Cold, wet fingers work a waterproof meter through this piece, which must also keep out 1 m of water. It presses fifteen snap domes, 12 across and 0.7 high, that trip at 1.8 N and travel 0.6; they stand on a board in three columns 19.5 apart and five rows 17.25 apart, and the middle domes of the second and third rows are an up-down pair. The shell's face, crowned to a radius of 250, lies 11.2 above the board at its centre line and has a recess 2 deep, about 95 long and 61 wide, widening to 69 at the head end, edged by a groove about 1.75 wide and 2.7 deeper, over a floor 2.2 thick with a hole of about 6.8 over each dome and twelve more of about 2.6; 5,000 are needed a year.

Silicone stays soft in the cold, and compression moulding makes the mat in one piece with no opening for water. Thirteen keys, 15 x 10.5, and one rocker, 13 x 30 on a central pivot, stand 1 proud of the face.

Round each key the mat thins to a web 0.5 thick and 1.25 wide, so the key can sink. A 5.5 mm stem ends in a 3 mm pip, 0.2 above the dome, so the dome is not preloaded. Travel is then 0.2 + 0.6 = 0.8 before the rubber itself gives.

The edge turns down in a skirt 1.2 thick. Its bead, 2.2 wide, is squeezed by about a fifth in the groove. Twelve pegs with barbs 3.7 across hold the mat down without glue. Each has a thin tail that reaches through the hole first, so it can be pulled in from behind.

CAD program (CadQuery, mm):

```python
"""Keypad. One unbroken mat: the bead of its skirt is squeezed in the shell's groove, and barbed pegs, pulled through the floor, hold it down."""

import cadquery as cq
import math

HALF_LENGTH, HEAD, GRIP = 92.5, 46.5, 38.5
WAIST_TOP, WAIST_END, HEEL_Y = 21, 0, -86
CORNER_R = 10.5
WAIST_R = 12
FACE_Z = 34.2
CROWN_R = 250
PANEL_SHORT = 1.2
PAD_INSET, PAD_TOP, PAD_T = 8, 12, 2
KEY, KEY_R, KEY_H, ROCKER = (15, 10.5), 4.2, 1, (13, 30)
KEY_PITCH, KEY_TOP = (19.5, 17.25), -1
CONTACTS = [(KEY_PITCH[0] * column, KEY_TOP - KEY_PITCH[1] * row) for row in range(5) for column in (-1, 0, 1)]
ROCKER_ENDS = [CONTACTS[4], CONTACTS[7]]
ROCKER_Y = (ROCKER_ENDS[0][1] + ROCKER_ENDS[1][1]) / 2
KEYS = [at for at in CONTACTS if at not in ROCKER_ENDS]
WEB_W, WEB_T, STEM_D, PIP_D, PIP_H, KEY_GAP = 1.25, 0.5, 5.5, 3, 0.6, 0.2
CLICK_H = 0.7
PAD_SKIRT = (0.2, 1.4)
PAD_BEAD = (-0.3, 1.9)
PAD_GROOVE_DEPTH = 2.7
FLOOR_T = 2.2
PEG_D = 2.5
PEGS = [(s * x, y) for x, y in [(24, KEY_TOP - KEY_PITCH[1] * (row + 0.5)) for row in range(4)] + [(10, 6.5), (10, -77)] for s in (-1, 1)]
PEG_TAIL = 5.2
BOARD_Z = 23
BLANK_H = FACE_Z + 2 - BOARD_Z


def face_z(x):
    return FACE_Z - x * x / (2 * CROWN_R)


def crown(depth):
    """All that lies so far under the crowned face, or further."""
    edge_z = face_z(60) - depth
    return (
        cq.Workplane("XZ")
        .moveTo(-60, edge_z)
        .threePointArc((0, FACE_Z - depth), (60, edge_z))
        .lineTo(60, -5)
        .lineTo(-60, -5)
        .close()
        .extrude(120, both=True)
    )


def pad_blank(play=0):
    """The keypad's plan, drawn up from the board past the face; its sides run parallel to the case."""
    inset = PAD_INSET + play
    lean = math.atan2(HEAD - GRIP, WAIST_TOP - WAIST_END)
    side_x = GRIP - inset
    waist_y = WAIST_END + inset * math.tan(lean / 2)
    top_y = PAD_TOP - play
    top_x = side_x + (top_y - waist_y) * math.tan(lean)

    # the heel's arc is the case's, drawn in by PANEL_SHORT and then inset
    sag = HALF_LENGTH + HEEL_Y
    heel_r = (GRIP**2 + sag**2) / (2 * sag) - inset
    heel_end = PANEL_SHORT - HALF_LENGTH + inset
    heel_y = heel_end + heel_r - math.sqrt(heel_r**2 - side_x**2)

    return (
        cq.Workplane("XY", origin=(0, 0, BOARD_Z))
        .moveTo(-top_x, top_y)
        .lineTo(-side_x, waist_y)
        .lineTo(-side_x, heel_y)
        .threePointArc((0, heel_end), (side_x, heel_y))
        .lineTo(side_x, waist_y)
        .lineTo(top_x, top_y)
        .close()
        .extrude(BLANK_H)
        .edges("|Z").edges("<<Y[1]").fillet(WAIST_R + inset)
        .edges("|Z").edges("<Y").fillet(CORNER_R - inset)
        .edges("|Z").edges(">Y").fillet(max(2.2 - play, 0.3))
    )


def pad_band(insets, top, bottom):
    """A loop along the keypad's edge, between two insets and two depths under the face."""
    return (
        pad_blank(insets[0])
        .cut(pad_blank(insets[1]))
        .intersect(crown(top))
        .cut(crown(bottom))
    )


def posts(places, diameter, low, high, draft):
    """Bosses or holes along z; the diameter holds at low, and they widen upward by the draft."""
    height = high - low
    cone = cq.Solid.makeCone(diameter / 2, diameter / 2 + height * math.tan(math.radians(draft)), height)
    return (
        cq.Workplane("XY", origin=(0, 0, low))
        .pushPoints(places)
        .eachpoint(lambda loc: cone.moved(loc), True)
    )


def key_blanks(grow=0):
    """The keys and the rocker in plan, drawn up from the board past the face."""
    rocker = (
        cq.Workplane("XY", origin=(0, ROCKER_Y, BOARD_Z))
        .ellipse(ROCKER[0] / 2 + grow, ROCKER[1] / 2 + grow)
        .extrude(BLANK_H)
    )
    return (
        cq.Workplane("XY", origin=(0, 0, BOARD_Z))
        .pushPoints(KEYS)
        .rect(KEY[0] + 2 * grow, KEY[1] + 2 * grow)
        .extrude(BLANK_H)
        .edges("|Z")
        .fillet(KEY_R + grow)
        .union(rocker)
    )


STEM_Z = BOARD_Z + CLICK_H + KEY_GAP

keys = (
    crown(-KEY_H)
    .intersect(key_blanks())
    .edges()
    .filter(lambda e: e.BoundingBox().zmin > FACE_Z - 3)
    .fillet(0.7)
)

mat = (
    pad_blank(0.15)
    .intersect(crown(0))
    .union(keys)
    .cut(crown(PAD_T))
    .cut(crown(WEB_T).intersect(key_blanks(WEB_W)))  # leaves a thin web round each key
    .union(crown(0).intersect(posts(CONTACTS, STEM_D, STEM_Z + PIP_H, FACE_Z + 1, 1)))  # stems, with a pip on the middle of each snap dome
    .union(posts(CONTACTS, PIP_D, STEM_Z, STEM_Z + PIP_H, 5))
    .union(posts([(0, ROCKER_Y)], 4, FACE_Z - PAD_T, FACE_Z, 1))  # the rocker's pivot stands on the floor
    .union(pad_band(PAD_SKIRT, PAD_T, PAD_T + PAD_GROOVE_DEPTH - 0.4))
    .union(pad_band(PAD_BEAD, PAD_T + 0.8, PAD_T + 1.8))
)

peg = (
    cq.Workplane("XZ")
    .polyline([
        (0, -PEG_TAIL),
        (PEG_D / 2 - 0.3, -PEG_TAIL),
        (PEG_D / 2 - 0.3, -2),
        (PEG_D / 2 + 0.6, 0),
        (PEG_D / 2, 0),
        (PEG_D / 2, FLOOR_T + 1),
        (0, FLOOR_T + 1),
    ])
    .close()
    .revolve(360, (0, 0, 0), (0, 1, 0))
)
for x, y in PEGS:
    mat = mat.union(peg.translate((x, y, face_z(x) - PAD_T - FLOOR_T - 0.2)))

result = mat
```
